At the end of a shower arm, a fitting must take the head's G 1/2 nut (ISO 228-1) and seal against its flat washer. Take the washer's seat as datum: the nut reaches up to 10 mm back from it, and the arm's tube begins 11.5 mm back on the same axis. The tube is 25 mm outside, with a socket 22.5 mm in bore and 6 mm deep, and the joint to it must be permanent, watertight and invisible once finished. The washer needs a flat face at least 1.5 mm wide. The head weighs 1.5 kg, and a downward pull of 100 N may act at the washer's seat. Drinking water passes at 15 L/min and 60 °C, at up to 10 bar and 16 bar on test. 40,000 are needed each year.

Sealing decides this fitting more than strength does. It is turned from CW617N brass bar, with the end face and thread cut in one set-up so that the washer's seat is square.

A 15 mm bore and a 1.2 mm tip chamfer leave a face 1.78 mm wide. The shoulder stands 10.5 mm behind it, so a 10 mm deep nut tightens on the washer before it can touch the shoulder. Behind 8.5 mm of thread, about four full turns after the chamfer, comes a 2 mm relief 18.4 mm across. Even there the 100 N pull gives a bending stress of at most 1.05 Nm / 342 mm³ = 3 MPa.

A 1 mm collar, 25 mm across, closes the remaining distance to the tube and sets the depth. It is dressed flush after brazing and plated with the tube, to hide the joint. The spigot is 22.4 mm across and 5.5 mm long, leaving 0.05 mm all round for silver alloy and 0.5 mm spare in the socket. A 2 mm chamfer funnels the water into the bore.

The part in FreeCAD (millimetres):

```python
"""Outlet nipple. G 1/2 male, with a flat end for the shower head's washer.

The shoulder is at z = 0, the washer's seat at z = -10.5, and the collar and spigot point up.
"""

import FreeCAD as App
import Part
from FreeCAD import Vector

TUBE_D = 25                 # outside of the arm's tube, which the collar matches
SOCKET_D = 22.5             # reamed for the brazed laps
THREAD_D = 20.955
TIP_CHAMFER = 1.2
SHOULDER_CHAMFER = 0.3
SPIGOT_D = SOCKET_D - 0.1   # gap for the silver alloy
SPIGOT_CHAMFER = 0.4
FUNNEL = 2                  # eases the water from tube to nipple
OUTLET_L = 10.5             # sealing face to shoulder: the head's washer stops its nut
OUTLET_BORE_D = 15          # leaves a sealing face over 1.5 wide
OUTLET_NECK_D = 18.4
OUTLET_NECK_L = 2           # thread relief
OUTLET_COLLAR = 1           # dressed flush with the tube after brazing
OUTLET_SPIGOT = 5.5

length = OUTLET_L
bore_d = OUTLET_BORE_D
tip_d = THREAD_D
end_d = THREAD_D
neck_d = OUTLET_NECK_D
neck_l = OUTLET_NECK_L
collar = OUTLET_COLLAR
spigot = OUTLET_SPIGOT

top = collar + spigot
section = [
    (bore_d / 2, -length),
    (tip_d / 2 - TIP_CHAMFER, -length),
    (tip_d / 2, -length + TIP_CHAMFER),
    (end_d / 2, -neck_l),
    (neck_d / 2, -neck_l),
    (neck_d / 2, 0),
    (TUBE_D / 2 - SHOULDER_CHAMFER, 0),
    (TUBE_D / 2, SHOULDER_CHAMFER),
    (TUBE_D / 2, collar),
    (SPIGOT_D / 2, collar),
    (SPIGOT_D / 2, top - SPIGOT_CHAMFER),
    (SPIGOT_D / 2 - SPIGOT_CHAMFER, top),
    (bore_d / 2 + FUNNEL, top),
    (bore_d / 2, top - FUNNEL),
]

outline = Part.makePolygon([Vector(r, 0, z) for r, z in section + section[:1]])
result = Part.Face(outline).revolve(Vector(0, 0, 0), Vector(0, 0, 1), 360)
Part.show(result)
```
